- Input shaft of a strain wave gear; it also bends the flexing gear oval. z = 0 is the output flange's face, plus towards the tip.
- Pulley: 25 mm H7 bore, between the front seal's face at z = 5.5, which it must not touch, and the tip at z = 12; three radial M3 screws, 2.5 mm from the tip.
- A fixed 17 mm cable tube runs right through.
- Seals for 25 mm at z = 0.5 to 5.5 and -39.5 to -44.5, where the unit ends.
- Ball bearings, 25 mm bore, inner rings 28.8 mm outside: z = -1 to -8 and -31 to -38.
- Flexible ball bearing, 30 mm bore, inner ring 32.6 mm outside while round, z = -24 to -30.5. It must be sprung out and in by 0.3 mm, and pushes along the axis with an estimated 170 N either way.
- A loose 0.5 mm ring with a 25.6 mm bore fills the gap behind it.
- 2.6 N m at most; 6,500 rpm peak; greased inside. 3,000 a year.

Any error between oval and bearing seats shows up in the gear mesh, so cam and shaft are one piece. It is C45, turned from tube and left unhardened, so nothing bows it. The seats are ground first, then the oval is fine milled true to them. Its half axes are 15.31 and 14.71 mm: a 30 mm circle with a light press fit, bent by 0.3.

A 19 mm bore clears the cable tube by 1 mm all round and leaves a 3 mm wall for the pulley's threads. Their mouths are chamfered, so that no burr lifts the pulley.

A 32 mm collar takes the flexible bearing's forward thrust. The front ball bearing stands against a 28 mm shoulder, and undercuts let both ball bearings seat squarely. Behind the cam a 25.3 mm step centres the loose ring.

At 6,500 rpm the seal lips rub at 8.5 m/s, so the ends carry 0.01 mm of hard chrome. They are slightly thinner than the bearing seats, so bearings slide over them freely.

The part in build123d (millimetres):

```python
"""Hollow shaft. Input shaft with its oval cam. z = 0 is level with the flange face; the cam's long axis is X."""

import math
from build123d import *

FRONT_BOSS = 5.5
REAR_BOSS = 8.5
SHAFT_D, BORE_D = 25, 19  # h7 and H7
SHAFT_OUT = 12  # tip to flange face
EDGE, LEAD = 0.3, 0.5  # broken edges and lead-in chamfers
CORNER = 0.4  # radius at shoulders
GRIP = 0.01  # of bearing seats k5
M3 = 3
SET_HOLES, SET_BACK = 3, 2.5  # radial M3 for a pulley or rotor, and their distance from the tip
SET_SINK = 3.3  # their mouths are chamfered
CHROME = 0.01
END_D = SHAFT_D - GRIP - 2 * CHROME  # h7 once plated
WAVE = 0.3
FLEX_FLANGE_T = 3
SPLINE_W = 6.5
RING_W = 16
RING_OFFSET = 1  # the unit's output bearing: its inner ring stands this far behind its outer one
CAM_D, CAM_W = 30, SPLINE_W  # the oval is cut last, true to the ground bearing seats within 0.003; fine milled, not ground
COLLAR_D, COLLAR_W = 32, 1.5  # collar and retainer take the flexible bearing's thrust, 170 N either way in an emergency stop
RETAINER_T = 0.5
STEP_D = 25.3
SHOULDER_D = 28
UNDERCUT_W, UNDERCUT_DEPTH = 1.3, 0.25
COVER_T, REAR_T = 4, 5.5  # thickness of the unit's front and rear covers
BEARING_W = 7
WEB_T = 1  # between seal and shim
SEAL_W = 5
SHIM_T = 0.5
FLEX_AT = -COVER_T
OUTER_AT = FLEX_AT - FLEX_FLANGE_T
SPLINE_AT = OUTER_AT - RING_W - RING_OFFSET
SPLINE_END = SPLINE_AT - SPLINE_W
REAR_AT = SPLINE_END - REAR_T
REAR_END = REAR_AT - REAR_BOSS
FRONT_SHIM_SEAT = FRONT_BOSS - SEAL_W - WEB_T
FRONT_BEARING_AT = FRONT_SHIM_SEAT - SHIM_T - BEARING_W  # the bearings' rear faces
REAR_BEARING_AT = SPLINE_END - RETAINER_T - BEARING_W
SET_ANGLES = [360 * k / SET_HOLES for k in range(SET_HOLES)]


def polar(radius, angle):
    return radius * math.cos(math.radians(angle)), radius * math.sin(math.radians(angle))


def half_section(corners):
    """A turned outline in XZ. A corner is (diameter, z), or (diameter, z, size): a chamfer, or a radius if negative."""
    with BuildSketch(Plane.XZ) as section:
        with BuildLine():
            Polyline([(c[0] / 2, c[1]) for c in corners], close=True)
        make_face()
        for d, z, size in (c for c in corners if len(c) == 3):
            corner = section.vertices().sort_by_distance((d / 2, z, 0))[0]
            if size > 0:
                chamfer(corner, size)
            else:
                fillet(corner, -size)
    return section.sketch


def oval(diameter):
    """The half axes of a circle that the cam has bent; the long one lies along X."""
    return diameter / 2 + WAVE, diameter / 2 - WAVE


end, seat, neck = END_D, SHAFT_D + GRIP, SHAFT_D - 2 * UNDERCUT_DEPTH
front, rear, collar = FRONT_BEARING_AT, REAR_BEARING_AT + BEARING_W, SPLINE_AT + COLLAR_W
with BuildPart() as shaft:
    revolve(half_section([
        (BORE_D, SHAFT_OUT, EDGE), (end, SHAFT_OUT, LEAD), (end, front + BEARING_W + LEAD), (seat, front + BEARING_W),
        (seat, front + UNDERCUT_W), (neck, front + UNDERCUT_W), (neck, front),
        (SHOULDER_D, front), (SHOULDER_D, collar, -CORNER), (COLLAR_D, collar, EDGE), (COLLAR_D, SPLINE_AT),
        (STEP_D, SPLINE_AT), (STEP_D, rear),
        (neck, rear), (neck, rear - UNDERCUT_W), (seat, rear - UNDERCUT_W),
        (seat, REAR_BEARING_AT), (end, REAR_BEARING_AT - LEAD), (end, REAR_END, LEAD), (BORE_D, REAR_END, EDGE)]), Axis.Z)
    with BuildSketch(Plane.XY.offset(SPLINE_AT)):
        Ellipse(*oval(CAM_D + 2 * GRIP))
        Circle(SHAFT_D / 2, mode=Mode.SUBTRACT)
    extrude(amount=-CAM_W)
    chamfer(shaft.edges().filter_by(GeomType.ELLIPSE).sort_by(Axis.Z)[0], EDGE)
    for angle in SET_ANGLES:
        with Locations(Plane((*polar(SHAFT_D / 2, angle), SHAFT_OUT - SET_BACK), z_dir=(*polar(1, angle), 0))):
            CounterSinkHole(M3 / 2, SET_SINK / 2, SHAFT_D / 2, 90)

result = shaft.part
```
